- Running track for the roller carriage of a robot's floor track. Two lie end to end on each side, each 2,500 mm long; 1,200 a year.
- Datum: inner edge and underside.
- Seat: a milled ledge from 0 to 65 mm, with a 5 mm high rib at 0 to push against. Beyond 65 mm the underside is free.
- M20 threads in the seat at 35 mm, every 125 mm, the first 62.5 mm from the end.
- Rollers 110 mm in diameter and 38 wide run above and below, from 100 to 138 mm. They are set to the thickness chosen.
- Side rollers, 72 mm in diameter, run on the outer edge at 140 mm.
- At the track's end a stop bar lies on top, from 0 to 82 mm, over the last 220 mm, and shares the screws there.
- One roller presses with up to 28 kN, up or down.
- Welding dust; brushes wipe the track.

The rollers decide the material. Under 28 kN the contact pressure is 0.418 × √(28,000 × 210,000 / (38 × 55)) = 700 MPa, so the track must be hard. C45 flat bar can be induction hardened just where the rollers run, which leaves the screw zone tough.

The section is 140 × 25 mm. A roller's middle stands 54 mm beyond the ledge. If 125 mm of length share the load, the bending stress under a roller that presses down is 28,000 × 54 / (125 × 25² / 6) = 116 MPa. A roller that pushes up bends the rail more, at the line of the screws: they stand 84 mm from its middle, and a hole takes 22 mm of the length. That gives 28,000 × 84 / (103 × 25² / 6) = 219 MPa. Normalised C45 of this thickness yields at 305 MPa, so the section holds.

A roller that pushes up levers the rail about its inner edge: 28 × 119 / 35 = 95 kN on the screws. Even an M20 of class 8.8 yields only at 162 kN, and its neighbours help. The twenty holes are 22 mm, because the rib aligns the rail and the screws only clamp it.

The bar is sawn, drilled, hardened and ground last, so that hardening distortion is removed from the faces and the outer edge.

The model, in build123d:

```python
"""Rail. It lies along y, with the origin at the middle of its length and width, on the underside; the inner edge is at x = -70."""

import math
from collections import namedtuple
from build123d import *

X, Y, Z = Vector(1, 0, 0), Vector(0, 1, 0), Vector(0, 0, 1)
Holes = namedtuple("Holes", "points out d depth kind pitch", defaults=["drill", 0])  # kind: drill, ream, dowel, notch, tap, tap through, spot; pitch: of a fine thread
LEAD_IN = 0.5
Seat = namedtuple("Seat", "at out d height void mouth keep lead", defaults=[0, 0, 0, (LEAD_IN, 45)])
Flat = namedtuple("Flat", "at out length width height")
Groove = namedtuple("Groove", "at out radius half width height")  # a slot on an arc, half degrees to each side of x


def facing(at, out):
    """The place at a point whose z axis is out."""
    return Plane(at, x_dir=Y if abs(out.X) > 0.999 else X - out * out.X, z_dir=out).location


def polar(radius, angle, z=0):
    return Vector(radius * math.cos(math.radians(angle)), radius * math.sin(math.radians(angle)), z)


def row(count, pitch):
    return [(k - (count - 1) / 2) * pitch for k in range(count)]


def grid(xs, ys, zs):
    return [Vector(x, y, z) for x in xs for y in ys for z in zs]


PITCH = {3: 0.5, 4: 0.7, 5: 0.8, 6: 1, 8: 1.25, 10: 1.5, 12: 1.75, 16: 2, 20: 2.5, 24: 3, 30: 1.5}  # M30 is the rollers' fine thread
CLEAR = {3: 3.4, 4: 4.5, 5: 5.5, 6: 6.6, 8: 9, 10: 11, 12: 13.5, 16: 17.5, 20: 22, 24: 25}
BEAM_LENGTH = 5000
RAIL_W, RAIL_T, RAIL_LENGTH, RAIL_X, RAIL_BOLT_X, RAIL_PITCH = 140, 25, BEAM_LENGTH // 2, 345, 310, 125
RAIL_BOLTS = row(RAIL_LENGTH // RAIL_PITCH, RAIL_PITCH)


def spun(profile, place=Pos()):
    """A profile of (radius, z) or (radius, z, fillet), revolved about the z axis of a place."""
    with BuildPart() as part:
        revolve(Plane.XZ * outline(profile), Axis.Z)
    return place * part.part


def outline(points):
    """A polygon of (x, y) or (x, y, corner radius)."""
    area = sum(a[0] * b[1] - a[1] * b[0] for a, b in zip(points, [*points[1:], points[0]]))
    with BuildSketch() as sketch:
        Polygon(*[p[:2] for p in points[::1 if area > 0 else -1]], align=None)
        for x, y, radius in (p for p in points if len(p) == 3):
            fillet(sketch.vertices().sort_by_distance((x, y, 0))[0], radius)
    return sketch.sketch


def oblong(width, height, radius=0, at=(0, 0)):
    corner = (radius,) if radius else ()
    return outline([(at[0] + u * width / 2, at[1] + v * height / 2, *corner) for u, v in ((-1, -1), (1, -1), (1, 1), (-1, 1))])


def pear(x, small, large):
    """The outline round a circle of radius large at the origin and one of radius small at x, left of it."""
    angle = 90 + math.degrees(math.asin((large - small) / -x))
    far = Vector(x, 0)
    with BuildSketch() as sketch:
        with BuildLine():
            ThreePointArc(polar(large, -angle), (large, 0), polar(large, angle))
            Line(polar(large, angle), far + polar(small, angle))
            ThreePointArc(far + polar(small, angle), (x - small, 0), far + polar(small, -angle))
            Line(far + polar(small, -angle), polar(large, -angle))
        make_face()
    return sketch.sketch


def arc_slot(radius, half, width):
    with BuildSketch() as sketch:
        SlotArc(Edge.make_three_point_arc(polar(radius, -half), polar(radius, 0), polar(radius, half)), width)
    return sketch.sketch


def lead_length(lead):
    return lead[0] / math.tan(math.radians(lead[1]))


def prism(sketch, z0, z1, place=Pos()):
    with BuildPart() as part:
        extrude(Pos(0, 0, z0) * sketch, z1 - z0, Z)
    return place * part.part


def remove(*shapes):
    add(list(shapes), mode=Mode.SUBTRACT)


def machine(features):
    """Takes the machined features out of the part that is being built."""
    tools = []
    for f in features.values():
        if isinstance(f, Holes):
            r = f.d / 2
            profile = [(0, 1), (r, 1), (r, -f.depth), (0, -f.depth)]
            if f.kind == "spot":
                profile = [(0, 0), (r, 0), (r, f.depth), (0, f.depth)]
            if f.kind in ("notch", "dowel"):
                profile[3] = (0, -f.depth - 0.6 * r)
            if f.kind == "tap":
                core, floor = r - PITCH[f.d] / 2, -f.depth - 2 * PITCH[f.d]
                profile[3:] = [(core, -f.depth), (core, floor), (0, floor - core * math.tan(math.radians(20)))]
            tool = spun(profile)
            tools += [facing(p, f.out or Vector(p.X, p.Y).normalized()) * tool for p in f.points]
        elif isinstance(f, Seat):
            r, inner = f.d / 2, f.keep / 2
            wall = [(r, f.mouth - lead_length(f.lead)), (r + f.lead[0], f.mouth), (inner, f.mouth)] if f.mouth else [(r, f.height), (inner, f.height)]
            tools.append(spun([(inner, 0), (r, 0), *wall], facing(f.at, f.out)))
        elif isinstance(f, Flat):
            tools.append(prism(oblong(f.length, f.width, 10), 0, f.height, facing(f.at, f.out)))
        elif isinstance(f, Groove):
            tools.append(prism(arc_slot(f.radius, f.half, f.width), 0, f.height, facing(f.at, f.out)))
        else:
            a, b = Vector(f.a), Vector(f.b)
            tools.append(prism(pear(-(b - a).length, f.width / 2, f.width / 2), 0, f.height, Plane(b, b - a, f.out).location))
    if tools:
        remove(*tools)


Section = namedtuple("Section", "width height wall length features", defaults=[{}])
RAIL = Section(RAIL_W, RAIL_T, 0, RAIL_LENGTH, {"bolt holes": Holes(grid([RAIL_BOLT_X - RAIL_X], RAIL_BOLTS, [RAIL_T]), Z, CLEAR[20], RAIL_T)})
bar = RAIL

with BuildPart() as part:
    with BuildSketch(Plane.XZ):
        add(oblong(bar.width, bar.height, 2 * bar.wall, (0, bar.height / 2)))
        if bar.wall:
            add(oblong(bar.width - 2 * bar.wall, bar.height - 2 * bar.wall, bar.wall, (0, bar.height / 2)), mode=Mode.SUBTRACT)
    extrude(amount=bar.length / 2, both=True)
    machine(bar.features)

result = part.part
```
